- Needed once a year: the upright lever by which a small ultrasonic receiver is tilted ±2° in a water bath.
- Datum: the receiver's axis, which crosses the tilt pivots.
- The receiver has a threaded case of 10 mm and passes through the lever; a nut 16 across flats closes on the back.
- In front is a metal mount, 3 thick at its face, which carries the pivots. It straddles the lever with a channel 40 wide. Two M2.5 x 8 screws come through that face, 12.5 above and below the axis.
- The tilt screw, M4 with an 11 mm head, acts 190 above the axis against a coil spring.
- The beam overhead is 226 above the axis at full lift.
- Moment to hold: 0.15 N·m. The user looks past the lever to line things up.

The lever joins a tilt screw to a mount 190 mm lower, and the user should see past it. Clear acrylic does that and doesn't corrode. The shape is flat, so it is laser-cut from 5 mm sheet.

The lower end is a 36 mm disc, which leaves 2 mm a side in the mount's channel. Its 10.5 bore clears the receiver's case, so the mount alone places the receiver. The nut then clamps case, mount and lever together.

The two M2.5 screws thread straight into the acrylic over its full 5 mm. Spread over 25 mm, the 0.15 N·m loads each with 150/25 = 6 N, which plastic threads can carry.

The arm is 20 wide and runs into the disc through 30 mm radii. Its stress is 150/(20 × 5²/6) = 1.8 MPa. A 5 mm hole leaves the M4 screw room to lean. The rounded top ends at 218, 8 mm under the beam.

The part in CadQuery (millimetres):

```python
"""Receiver paddle, built lying flat: the receiver's axis is Z, up is +Y, and the nut's side is at z = 0."""

import math
import cadquery as cq

TILT_DOWN = 352
PIVOT_DOWN = 542
TILT_ARM = PIVOT_DOWN - TILT_DOWN
PADDLE_T = 5
PADDLE_W = 20
RECEIVER_TOP = (28, 9.5)  # a paddle's height above its screw, and its corners' radius
RECEIVER_RING, RECEIVER_BLEND, RECEIVER_SCREWS = 36, 30, 25
RECEIVER_D = 10
SCREW_D = 2.5


def pair(a):
    return (-a / 2, a / 2)


RECEIVER_HOLE = RECEIVER_D + 0.2
ring = RECEIVER_RING
bore = RECEIVER_HOLE + 0.3
blend = RECEIVER_BLEND

above, corner = RECEIVER_TOP
side = PADDLE_W / 2
end = TILT_ARM + above

# The blends' centres are at (+-(side + blend), blend_y); they touch the ring at (+-ring_x, ring_y)
blend_y = math.sqrt((ring / 2 + blend) ** 2 - (side + blend) ** 2)
share = ring / 2 / (ring / 2 + blend)
ring_x, ring_y = (side + blend) * share, blend_y * share

result = (
    cq.Workplane("XY")
    .moveTo(-ring_x, ring_y)
    .threePointArc((0, -ring / 2), (ring_x, ring_y))
    .tangentArcPoint((side, blend_y), relative=False)
    .lineTo(side, end - corner)
    .tangentArcPoint((side - corner, end), relative=False)
    .lineTo(corner - side, end)
    .tangentArcPoint((-side, end - corner), relative=False)
    .lineTo(-side, blend_y)
    .tangentArcPoint((-ring_x, ring_y), relative=False)
    .close()
    .moveTo(0, 0)
    .circle(bore / 2)
    .moveTo(0, TILT_ARM)
    .circle(2.5)
    .pushPoints([(0, y) for y in pair(RECEIVER_SCREWS)])
    .circle(SCREW_D / 2)
    .extrude(PADDLE_T)
)
```
